The crew lifts this cover off to reach batteries, payload and tank. It closes the top of the fuselage from the nose to y = 864 (y aft from the nose, z up from the ground, mm) and must continue the hull's surface.

The hull is 172 wide with its back at z = 422 at y = 130; 300 and 512 at y = 385; 340 and 537 at y = 720. Its widest line rises from z = 338 to 367. The seam runs through z = 362 at y = 170, 379 at 320, 416 at 515 and 474 at 725. A sealed lip on the shells supports the edge, and a glass hem will be bonded inside yours.

Three latch keepers sit on it, each on two 2 mm rivets 15 apart: one on each flank at y = 170, z = 378, and one on the spine at y = 848. Fuel hoses reach z = 520 at y = 800. Air at 40 m/s tries to lift it off. We need 60 a year, used in rain.

At 40 m/s the dynamic pressure is 980 Pa. Over about 0.2 m2 of plan area that is some 200 N of lift, of which the spine's keeper takes about 85 N and each flank's about 55. The load is small and spread out, so a thin shell is enough.

I press it in one piece from 0.3 mm 5052-H32. The seam lies above the hull's widest line along its whole length, so the cover has no undercut and lifts straight off the die. One piece also means no joint along the top where rain could enter.

The edge stands 0.8 mm above the seam line, which lets the cover drop in without rubbing on the shells. At y = 800 the sheet's inside is about 13 mm above the hoses. The only holes are six of 2.3 mm for the keepers' rivets. Stiffness at the edge comes from the bonded hem, so the sheet needs no flange of its own.

The part in build123d (millimetres):

```python
"""Hatch."""

import math
from functools import cache
from build123d import *

X, Y, Z = Vector(1, 0, 0), Vector(0, 1, 0), Vector(0, 0, 1)
PORT, STARBOARD = 1, -1
FAR = 4000
SKIN = 0.3
SKIRT = 3  # the half hull is drawn this far past the centreline, and cut off there
HULL = [
    (0, 4, 334, 338, 342, 0.55, 0.55),
    (6, 21, 319, 338, 356, 0.55, 0.55),
    (25, 41, 301, 338, 373, 0.55, 0.55),
    (70, 64, 280, 339, 395, 0.58, 0.55),
    (130, 86, 258, 340, 422, 0.62, 0.55),
    (240, 120, 226, 343, 470, 0.68, 0.55),
    (385, 150, 204, 349, 512, 0.72, 0.55),
    (550, 167, 195, 357, 533, 0.72, 0.55),
    (720, 170, 196, 367, 537, 0.7, 0.55),
    (900, 166, 206, 380, 527, 0.66, 0.55),
    (1100, 157, 226, 395, 507, 0.6, 0.58),
    (1280, 142, 248, 405, 485, 0.55, 0.62),
    (1500, 110, 277, 400, 462, 0.55, 0.68),
    (1725, 70, 300, 380, 436, 0.7, 0.78),
]
HATCH_LINE = [(-10, 357), (170, 362), (320, 379), (515, 416), (725, 474), (900, 548)]  # y, z
HATCH_GAP = 0.8
NOSE_LATCH = (168, 362)
SPINE_LATCH_Y = 864
LATCH_BASE, KEEPER_BASE, LATCH_RIVETS = 16, 16, 15  # from the seam; between a pair


def block(x0, x1, y0, y1, z0, z1):
    return Solid.make_box(abs(x1 - x0), abs(y1 - y0), abs(z1 - z0), Plane((min(x0, x1), min(y0, y1), min(z0, z1))))


def faired(rows, share):
    """The row at a share of the way along smooth curves through the given rows."""
    steps = [math.hypot(b[0] - a[0], b[1] - a[1]) for a, b in zip(rows, rows[1:])]
    rates = [[(v - u) / h for u, v in zip(a, b)] for a, b, h in zip(rows, rows[1:], steps)]
    slopes = [rates[0], *([(p * h + q * g) / (g + h) for p, q in zip(a, b)] for a, b, g, h in zip(rates, rates[1:], steps, steps[1:])), rates[-1]]
    s, k = share * sum(steps), 0
    while k < len(steps) - 1 and s > steps[k]:
        s, k = s - steps[k], k + 1
    t, h = s / steps[k], steps[k]
    return [(1 + 2 * t) * (1 - t) ** 2 * a + t * (1 - t) ** 2 * h * p + t * t * (3 - 2 * t) * b + t * t * (t - 1) * h * q
            for a, b, p, q in zip(rows[k], rows[k + 1], slopes[k], slopes[k + 1])]


def arch(marks, share, inset):
    """Seven poles of a half section, foot to crown to foot, moved inward square to the body's surface."""
    (*points, full_a, full_b), before, after = marks(share), marks(max(share - 0.001, 0)), marks(min(share + 0.001, 1))
    across = (points[2] - points[0]).normalized()
    rise = points[1] - points[0]
    rise = (rise - across * rise.dot(across)).normalized()
    for k, out in enumerate((-across, rise, across)):
        run = after[k] - before[k]
        points[k] -= (out * run.Y - Y * run.dot(out)).normalized() * inset
    if share in (0, 1):
        points = [Vector(p.X, points[1].Y, p.Z) for p in points]
    a, crown, b = points
    return [a, a + rise * (crown - a).dot(rise) * full_a, crown + across * (a - crown).dot(across) * full_a, crown,
            crown + across * (b - crown).dot(across) * full_b, b + rise * (crown - b).dot(rise) * full_b, b]


def arch_wire(p):
    return Wire([Edge.make_bezier(*p[:4]), Edge.make_bezier(*p[3:]), Edge.make_line(p[6], p[0])])


def half_body(marks, inset, count):
    shares = [0, *((1 - math.cos(math.pi * k / count)) * 0.4 + 0.2 * k / count for k in range(1, count)), 1]
    return Solid.make_loft([arch_wire(arch(marks, share, inset)) for share in shares])


def hull_marks(share):
    y, half, belly, widest, back, *fullness = faired(HULL, share)
    return [Vector(-SKIRT, y, belly), Vector(half, y, widest), Vector(-SKIRT, y, back), *fullness]


@cache
def hull(inset=0):
    return half_body(hull_marks, inset, 40)


def across(edges):
    """A side view's outline, run right through the aircraft."""
    return Solid.extrude(Face(Wire(edges)), X * 800).translate(X * -400)


def above_hatch_line(lift=0):
    line = [Vector(0, y, z + lift) for y, z in HATCH_LINE]
    return across([Edge.make_spline(line), *Wire.make_polygon([line[-1], line[-1] + Z * 100, line[0] + Z * 300, line[0]], close=False).edges()])


def hit(solid, start, way):
    """Where a line first meets a solid, and the outward direction there."""
    point, normal = solid.find_intersection_points(Axis(start, way))[0]
    return point, normal if normal.dot(Vector(way)) < 0 else -normal


def pad_plane(solid, start, way, toward, side=PORT):
    """A plane that touches a skin, its x pointing as nearly as it can along toward."""
    point, normal = hit(solid, start, way)
    along = toward - normal * toward.dot(normal)
    return Plane(*(Vector(side * v.X, v.Y, v.Z) for v in (point, along, normal)))


@cache
def hatch_latch(side):
    """Seats of a latch and its keeper: beside the nose, or on the spine for side 0."""
    if side:
        latch = pad_plane(hull(), (400, NOSE_LATCH[0], NOSE_LATCH[1] - LATCH_BASE), -X, Z)
    else:
        latch = pad_plane(hull(), (0, SPINE_LATCH_Y + LATCH_BASE, 700), -Z, -Y, 0)
    return [pad_plane(hull(), latch.from_local_coords((reach, 0, 20)), -latch.z_dir, latch.x_dir, side) for reach in (0, LATCH_BASE + KEEPER_BASE)]


def rivet_places(seat):
    return [seat.location * Pos(0, way * LATCH_RIVETS / 2, 0) for way in (-1, 1)]


def hatch_holes():
    return [(place, 2.3, 3) for side in (PORT, STARBOARD, 0) for place in rivet_places(hatch_latch(side)[1])]


def drills(holes):
    return [Solid.make_cylinder(d / 2, 2 * reach).moved(place * Pos(0, 0, -reach)) for place, d, reach in holes]


with BuildPart() as hatch:
    add(hull())
    add(above_hatch_line(HATCH_GAP) & block(0, FAR, -10, FAR, 0, FAR), mode=Mode.INTERSECT)
    add(hull(SKIN), mode=Mode.SUBTRACT)
    mirror(about=Plane.YZ)
    add(drills(hatch_holes()), mode=Mode.SUBTRACT)

result = hatch.part
```
